Design the inboard half of a two-part wheel that carries a rubber track on a toy-sized chassis. All positions are from the plane where its hub meets the outboard half. A plain 2 mm steel shaft passes right through; the part is pushed on by hand and must pass 13.5 N·mm to it. The track's slats rest at 26 mm radius and are free for a rim between 6 and 9 mm from the plane. Its guide lugs fill 2.6 to 6.4 mm and reach in to 23 mm radius. A frame rail, 10 mm high, normally stands 16 mm from the plane but can slide outward, and this part must stop it with only the hub touching. The edge may be pinched sideways with 25 N. Use is indoors, and the yearly need is 80,000.

Everything here can draw along the shaft, so a two-plate injection mould parted at the disc is enough. PP suits the push fit, because it yields at the bore and doesn't crack.

The disc is 52 mm across and 1.4 mm thick, centred at 7.5 mm, which leaves 0.4 mm beside the lugs. Eight spokes on the lug side run from the hub to 21.5 mm radius, 1.5 mm short of the lug tips, and carry the side pinch. Eight blades on the other face continue the stiffening to 24.5 mm.

The blades end at 11.5 mm and the hub at 13 mm, so a sliding rail meets the hub first.

Only 3 mm of the bore grips, at 1.90 ± 0.035 mm, to keep the push near an estimated 100 N. From the meeting face to the grip it is drafted from 2.15 to 2.01 mm and holds the disc square. First samples must confirm the fit after creep.

The model, in CadQuery:

```python
"""Wheel half. The inboard half: the shaft passes through it, from the blade side. The nose is bored clear down to the grip's lead-in."""

import math
import cadquery as cq

LEAD_IN = 0.3  # on the shaft ends and at the mouths of their holes
DRAFT = 0.5  # degrees, on the moulded walls
DISC_D = 52
DISC_T = 1.4
DISC_AT = 7.5  # from the middle of the wheel
RIM_R = 0.4  # on both edges of the disc; it leads the track's lugs in
HUB_D = 6.4
HUB_L = 12
NOSE_L = 1  # more on the inboard hub: it keeps the beam off the blades when the wheel toes in or the beam cocks
BORE_D = 1.9  # press fit on the 2 mm kit shaft; a ground pin forms it
GRIP_L = 3  # of that fit, short enough for a hand to push on and pull off
GUIDE_D = 2.15  # at the meeting face; the rest of the bore just clears the shaft and keeps the disc square
BLADE_COUNT = 8
BLADE_ROOT_R = 10
BLADE_TIP_R = 24.5
BLADE_T = 1.2
BLADE_OUT = 4  # from the middle of the disc toward the side of the wheel
SPOKE_H = 6.7  # from the middle of the disc toward the other half
SPOKE_T = 1.5
SPOKE_TIP_R = 21.5  # clear of the track's lugs
ROOT_R = 0.4  # where hub, blades and spokes meet the disc


def wheel_body(hub_l):
    """A wheel half before its bore. About z; z = 0 is the hub face that meets the other half."""
    middle = cq.Workplane("XY", origin=(0, 0, DISC_AT))
    wheel = middle.circle(DISC_D / 2).extrude(DISC_T / 2, both=True).edges("%CIRCLE").fillet(RIM_R)

    wheel = wheel.union(middle.circle(HUB_D / 2).extrude(hub_l - DISC_AT, taper=DRAFT))
    wheel = wheel.union(middle.circle(HUB_D / 2).extrude(-DISC_AT, taper=DRAFT))

    blades = (
        middle.polarArray((BLADE_ROOT_R + BLADE_TIP_R) / 2, 0, 360, BLADE_COUNT)
        .slot2D(BLADE_TIP_R - BLADE_ROOT_R, BLADE_T)
        .extrude(BLADE_OUT, taper=DRAFT)
    )
    wheel = wheel.union(blades)

    # Behind each blade a spoke runs to the hub, and carries a side load on the rim
    spoke = (
        middle.center((BORE_D + SPOKE_TIP_R) / 2, 0)
        .slot2D(SPOKE_TIP_R - BORE_D, SPOKE_T)
        .extrude(-SPOKE_H, taper=DRAFT)
    )
    for i in range(BLADE_COUNT):
        wheel = wheel.union(spoke.rotate((0, 0, 0), (0, 0, 1), i * 360 / BLADE_COUNT))

    # Hub, blades and spokes blend into both faces of the disc
    inside_rim = DISC_D / 2 - 2 * RIM_R
    roots = cq.selectors.BoxSelector(
        (-inside_rim, -inside_rim, DISC_AT - DISC_T),
        (inside_rim, inside_rim, DISC_AT + DISC_T),
        boundingbox=True,
    )
    return wheel.edges(roots).fillet(ROOT_R)


def hub_bore():
    """From the meeting face: a lead-in, the drafted guide, the short parallel grip, and its lead-in from the open nose."""
    mouth, grip, grip_from = GUIDE_D / 2, BORE_D / 2, HUB_L - LEAD_IN - GRIP_L
    throat = mouth - (grip_from - 2 * LEAD_IN) * math.tan(math.radians(DRAFT))
    return (
        cq.Workplane("XZ")
        .polyline(
            [
                (0, 0),
                (mouth + LEAD_IN, 0),
                (mouth, LEAD_IN),
                (throat, grip_from - LEAD_IN),
                (grip, grip_from),
                (grip, HUB_L - LEAD_IN),
                (grip + LEAD_IN, HUB_L),
                (grip + LEAD_IN, HUB_L + NOSE_L),
                (0, HUB_L + NOSE_L),
            ]
        )
        .close()
        .revolve(360, (0, 0, 0), (0, 1, 0))
    )


body, bore = wheel_body(HUB_L + NOSE_L), hub_bore()

result = body.cut(bore)
```
